Skin that feels nothing must be kept off a metal band that crosses the front of the left shin in a leg brace. The band is 3 mm thick and 84 mm wide inside, with its inner front face 47 mm ahead of the uprights and inner corners of 30.5 mm radius. It spans 84 to 114 mm above the ankle axis, and at each upright an 18 mm wide leg runs down to 50 mm. Two screw heads, 9.5 mm across and 2.75 mm high, stand on its inner face at 92 and 106 mm, 5 mm inward of the middle. Rivet tails 1 mm high stand along the uprights. The shin leans on the band as the wearer shifts forward. Twenty a year, fitted by hand.

What matters is that no metal reaches the shin. Soft foam sheet, cut flat, warmed and pressed into the band, follows its curve without any tool, and it can be peeled off and renewed.

I make the foam 6 mm thick. The two screw heads stand 2.75 mm proud, and 10 mm holes let them sink 3.25 mm below the foam's face while nothing presses on it. But the holes go right through, so with foam alone the steel lies bare at their bottom: skin can bulge into them, and foam crushed to less than 2.75 mm lets the shin onto the heads. So a cover of 1.5 mm leather without holes is glued over the foam's whole inner face, and keeps the metal off the shin. It is cut to its own, shorter length and goes in once the foam is bent, so that it doesn't wrinkle. Foam and leather are 7.5 mm thick together, and leave the leg 69 of the band's 84 mm. Where the foam is crushed to less than 2.75 mm, the heads still press on the shin through the leather, so the skin there must be looked at for red marks each time the brace comes off. The low rivet tails need no holes, since the foam gives over them.

The outline follows the band, with its two legs down the uprights. Only the top differs: it runs up to 124 mm, 10 mm past the band's edge, because that edge is what the shin would meet first when the wearer leans forward. Corners are rounded to 5 mm so that they don't lift. Glue holds it to the band.

CAD program (build123d, mm):

```python
"""Left ankle liner."""

import math
from collections import namedtuple
from build123d import *

FOOT_X, ANKLE_HALF = 107, 50
KNEE_X = {"inner": 23.5, "outer": 164}
THIGH_HALF = 60
BAR_W = 18
BAR_T = 5
SHANK_SEAT_X = {"inner": 54.5, "outer": KNEE_X["outer"]}
BAND_T, BAND_TAIL, BAND_CORNER, LINER_T = 3, 9, 5, 4
THIGH_BAND = (108, 142, 65, 48)
CALF_BAND = (256, 288, 56, 40)
CALF_X = (SHANK_SEAT_X["inner"] + SHANK_SEAT_X["outer"]) / 2
ANKLE_BAND = (84, 114, 50, 32)
ANKLE_BAND_FOOT = 50  # a leg runs down each upright, to take the muscles' twist
ANKLE_LINER_T, ANKLE_LINER_TOP = 6, 124
ANKLE_COVER_T = 1.5  # leather without holes, over the foam's whole inner face
SCREW_RELIEF = 10
EDGING_DEEP = 4
RIVET_D = 5
RIVET_SINK, M4_SINK = 7.5, 9  # a flush rivet is upset into a countersink
SINKS = {"sink": (RIVET_SINK, 1), "screw": (M4_SINK, -1)}  # countersinks in bent sheet: across, and on which of its faces
MUSCLE_X = 102
ANCHOR_SCREW = {"upper": 12, "lower": 7}
LOWER_ANCHOR_W = sum(ANKLE_BAND[:2]) / 2
EDGE = 0.3
HANGING = (Align.CENTER, Align.CENTER, Align.MAX)


def rounded(corners):
    """A face inside corners (x, y, radius)."""
    with BuildSketch() as sketch:
        Polygon(*[c[:2] for c in corners], align=None)
        for x, y, radius in corners:
            if radius:
                fillet(sketch.vertices().sort_by_distance((x, y, 0))[0], radius)
    return sketch.sketch


Blank = namedtuple("Blank", "course thickness outline holes plane", defaults=((), Plane.XY))
Stretch = namedtuple("Stretch", "start end point heading radius")


def stretches(course):
    """The straights and bends of a course, in turn."""
    out, s = [], 0
    for (ax, ay, ar), (bx, by, br) in zip(course, course[1:]):
        heading = math.atan2(by - ay, bx - ax) - math.asin((br - ar) / math.hypot(bx - ax, by - ay))
        left = Vector(-math.sin(heading), math.cos(heading))
        a, b = Vector(ax, ay) - left * ar, Vector(bx, by) - left * br
        if out:
            turn = (heading - out[-1].heading) * math.copysign(1, ar) % math.tau
            out.append(Stretch(s, s := s + turn * abs(ar), last, out[-1].heading, ar))
        out.append(Stretch(s, s := s + (b - a).length, a, heading, 0))
        last = b
    return out


def spot(course, s):
    """The sheet's plane at s: x along the course, y along the bends."""
    run = stretches(course)
    start, _, point, heading, radius = next((r for r in run if s <= r.end), run[-1])
    if radius:
        point += Vector(-math.sin(heading), math.cos(heading)) * radius
        heading += (s - start) / radius
        point -= Vector(-math.sin(heading), math.cos(heading)) * radius
    else:
        point += Vector(math.cos(heading), math.sin(heading)) * (s - start)
    return Plane(point, x_dir=(math.cos(heading), math.sin(heading), 0), z_dir=(math.sin(heading), -math.cos(heading), 0))


def length(course):
    return stretches(course)[-1].end


def fold(blank):
    """The blank, bent along its course."""
    course, t, flat = blank.course, blank.thickness, blank.outline.face()
    flat = flat if flat.normal_at().Z > 0 else -flat
    run, parts = stretches(course), []

    def section(s, extra):
        edge = flat.intersect(Edge.make_line((s, -1000), (s, 1000))).edges()[0].bounding_box()
        return [(edge.min.Y, -t / 2 - extra), (edge.max.Y, -t / 2 - extra), (edge.max.Y, t / 2 + extra), (edge.min.Y, t / 2 + extra)]

    def wire(s, corners):
        return Wire.make_polygon([spot(course, s).from_local_coords((0, *c)) for c in corners])

    for r in run:
        plane = spot(course, r.start + 1e-9)
        if not r.radius:
            low, high = r.start - 50 * (r is run[0]), r.end + 50 * (r is run[-1])
            for face in flat.intersect(Face(Wire.make_polygon([(low, -1000), (high, -1000), (high, 1000), (low, 1000)]))).faces():
                parts.append(Solid.extrude(face.moved(plane.location * Pos(-r.start, 0, -t / 2)), plane.z_dir * t))
            continue
        turn = math.degrees((r.end - r.start) / r.radius)
        axis = Axis(plane.origin - plane.z_dir * r.radius, (0, 0, math.copysign(1, turn)))
        count = max(6, round(abs(turn) / 12), round((r.end - r.start) / 3))
        rows = [(s, section(s, 0.5)) for s in (r.start + (r.end - r.start) * k / count for k in range(count + 1))]
        lows, highs = [c[0][0] for _, c in rows], [c[1][0] for _, c in rows]
        if max(lows) - min(lows) + max(highs) - min(highs) < 1e-4:
            parts.append(Solid.revolve(Face(wire(r.start, section(r.start, 0))), abs(turn), axis))
        else:
            low, high = min(lows) - 5, max(highs) + 5
            wall = Solid.revolve(Face(wire(r.start, [(low, -t / 2), (high, -t / 2), (high, t / 2), (low, t / 2)])), abs(turn), axis)
            parts += wall.intersect(Solid.make_loft([wire(*row) for row in rows])).solids()
    return (parts[0].fuse(*parts[1:], tol=1e-4).clean() if parts[1:] else parts[0]).moved(blank.plane.location)


def strip(start, end, low, high, radius):
    return rounded([(start, low, radius), (end, low, radius), (end, high, radius), (start, high, radius)])


def bow(half, front, radius, tails=(BAND_TAIL, BAND_TAIL), inward=0):
    """The course (x, v) of a band round the front of the leg, from the inner upright to the outer."""
    x, v = half - radius, radius - front
    return [(inward - half, tails[0], 0), (-x, v, radius - inward), (x, v, radius - inward), (half - inward, tails[1], 0)]


BAND_BOWS = {"thigh": (THIGH_HALF + (BAR_T + BAND_T) / 2, THIGH_BAND), "calf": (SHANK_SEAT_X["outer"] - CALF_X + BAR_T + (BAR_T + BAND_T) / 2, CALF_BAND),
             "ankle": (ANKLE_HALF - BAR_T - BAND_T / 2, ANKLE_BAND)}


def ankle_band_outline(end, high):
    leg = [(0, high), (0, ANKLE_BAND_FOOT), (BAR_W, ANKLE_BAND_FOOT), (BAR_W, ANKLE_BAND[0])]
    return rounded([(s, w, BAND_CORNER) for s, w in leg] + [(end - s, w, BAND_CORNER) for s, w in leg[::-1]])


def lower_anchor_holes(end, d):
    return [(end / 2 + MUSCLE_X - FOOT_X, LOWER_ANCHOR_W + way * ANCHOR_SCREW["lower"], d) for way in (-1, 1)]


def band_front(band, inward=0):
    """The course of a band between its uprights."""
    half, (_, _, front, radius) = BAND_BOWS[band]
    return bow(half, front - BAND_T / 2, radius, [radius - front + BAND_T / 2 + 1] * 2, inward)


def band_liner_blank(band):
    half, (low, high, front, radius) = BAND_BOWS[band]
    if band == "ankle":
        course = bow(half, front - BAND_T / 2, radius, inward=(BAND_T + ANKLE_LINER_T) / 2)
        return Blank(course, ANKLE_LINER_T, ankle_band_outline(length(course), ANKLE_LINER_TOP), lower_anchor_holes(length(course), SCREW_RELIEF))
    course = band_front(band, (BAND_T + LINER_T) / 2)
    return Blank(course, LINER_T, strip(0, length(course), low + (EDGING_DEEP if band == "thigh" else 0), high, 0))


def ankle_cover_blank():
    """The leather that keeps the screw heads in the foam's holes off the shin."""
    half, (_, _, front, radius) = BAND_BOWS["ankle"]
    course = bow(half, front - BAND_T / 2, radius, inward=BAND_T / 2 + ANKLE_LINER_T + ANKLE_COVER_T / 2)
    return Blank(course, ANKLE_COVER_T, ankle_band_outline(length(course), ANKLE_LINER_TOP))


band = "ankle"
hand = 1
blank = band_liner_blank(band)
hand = hand

bent, cover = fold(blank), fold(ankle_cover_blank())
with BuildPart() as piece:
    add(bent)
    for s, z, d, *finish in blank.holes:
        with Locations(blank.plane.location * spot(blank.course, s).location * Pos(0, z)):
            Cylinder(d / 2, blank.thickness + (0.8 if d > 2 * RIVET_D else 0.15), mode=Mode.SUBTRACT)
            for wide, face in (SINKS[kind] for kind in finish if kind in SINKS):
                with Locations(Rot(90 - 90 * face, 0, 0) * Pos(0, 0, blank.thickness / 2 + EDGE)):
                    Cone(d / 2, wide / 2 + EDGE, (wide - d) / 2 + EDGE, align=HANGING, mode=Mode.SUBTRACT)
    add(cover)  # after the holes are cut, so that it closes them
    if hand < 0:
        mirror(about=Plane.YZ, mode=Mode.REPLACE)

result = piece.part
```
